Bags arrive end first on a roller bed at 1 m/s and must come to rest centred under a gripper. Design the stop that they run against.

- Bags are 550 to 800 mm long, up to 450 wide, 116 to 180 thick, and weigh up to 70 kg. A sack gives about 20 mm when it hits.
- Measured from the gripper's middle along the bed, the stopping face must be settable from 275 to 400 mm.
- Two fixed posts, 25 mm square, stand 432.5 mm from that middle, 280 mm apart across the bed. Each has an M8 thread, 18 mm deep, in its top, 5 mm above the rollers.
- The operator resets it with one key when the bag size changes.

One per machine, 60 a year, in a dusty hall.

The face has to travel 125 mm, half the difference between the longest and the shortest bag. I make the stop an angle of 10 mm sheet, 400 wide. A flat foot 180 long lies on the posts, and a face 100 high meets the bag.

Two slots in the foot, 280 apart and 9 wide, give the 125 mm of travel. They put the face from 32.5 to 157.5 mm ahead of the screws, which covers the whole range. At the rear 18 mm of sheet remain behind the slots.

A 70 kg bag at 1 m/s carries 35 J. Stopped over 20 mm, that is 1,750 N on average and perhaps twice as much at the peak. The thickest bag's nose meets the face some 85 mm up. There the peak of 3,500 N bends the foot with about 300 N m. Only the two posts hold the foot, and each draws its half from a strip perhaps 100 mm wide, less the slot. In 5 mm sheet that would make some 390 N/mm², and S235 yields at 235: the stop would bend at its posts. In 10 mm sheet it makes about 100 N/mm². The screws are M8 x 25, which reach 13 mm into the posts through a washer and the sheet.

The slots run along the blow, so only friction keeps the face where it is set. Tightened to 25 N m, two M8 screws of class 8.8 press with some 17 kN each and, at a friction of 0.15, hold 5,100 N. At half that torque they hold 2,550 N, and the stop slips. The operator's one key is therefore a torque key with a 6 mm hexagon bit, set to 25 N m.

The blank is laser-cut with its slots and folded once, to an inside radius of 10 mm. The slots end 8 mm short of the bend, which pulls them out of shape there, so their front ends are milled to 9 mm after folding.

The model, in CadQuery:

```python
"""Bag stop. Its stopping face lies on y = 0 and looks to +y, toward the gripper; its foot rests on the posts at z = 0.

HEAD_Y, the gripper's middle, and BED_FROM count from the machine's middle.
"""

import cadquery as cq

TUBE_40_60 = (40, 60, 3)
HEAD_Y = -260
BAR = 25
BED_FROM = -690
BAG_STOP, BAG_STOP_T, BAG_STOP_SET, BAG_STOP_SCREWS = (400, 100, 180), 10, 125, 280  # it centres bags 550 to 800 long; 5 thick, it would bend at its posts
BAG_STOP_BAR_Y = BED_FROM + 30
BAG = (550, 350, 116)
CLEAR = {4: 4.5, 5: 5.5, 6: 6.6, 8: 9, 10: 11, 14: 15.5}

BAG_STOP_LINE = [
    (-BAG_STOP[2], 0),
    (0, 0),
    (0, BAG_STOP[1]),
    (-BAG_STOP_T, BAG_STOP[1]),
    (-BAG_STOP_T, BAG_STOP_T),
    (-BAG_STOP[2], BAG_STOP_T),
]
BAG_STOP_Y, BAG_STOP_POST_Y = HEAD_Y - BAG[0] / 2, BAG_STOP_BAR_Y - (TUBE_40_60[0] + BAR) / 2

# Sheet along x; the inside radius is one thickness
stop = (
    cq.Workplane("YZ")
    .polyline(BAG_STOP_LINE)
    .close()
    .extrude(BAG_STOP[0] / 2, both=True)
    .edges(cq.selectors.NearestToPointSelector((0, -BAG_STOP_T, BAG_STOP_T)))
    .fillet(BAG_STOP_T)
    .edges(cq.selectors.NearestToPointSelector((0, 0, 0)))
    .fillet(2 * BAG_STOP_T)
)

slots = (
    cq.Workplane("XY")
    .center(0, BAG_STOP_POST_Y - BAG_STOP_Y + BAG_STOP_SET / 2)
    .rarray(BAG_STOP_SCREWS, 1, 2, 1)
    .slot2D(BAG_STOP_SET + CLEAR[8], CLEAR[8], 90)  # the ends near the bend are milled after folding
    .extrude(BAG_STOP_T)
)

result = stop.cut(slots)
```
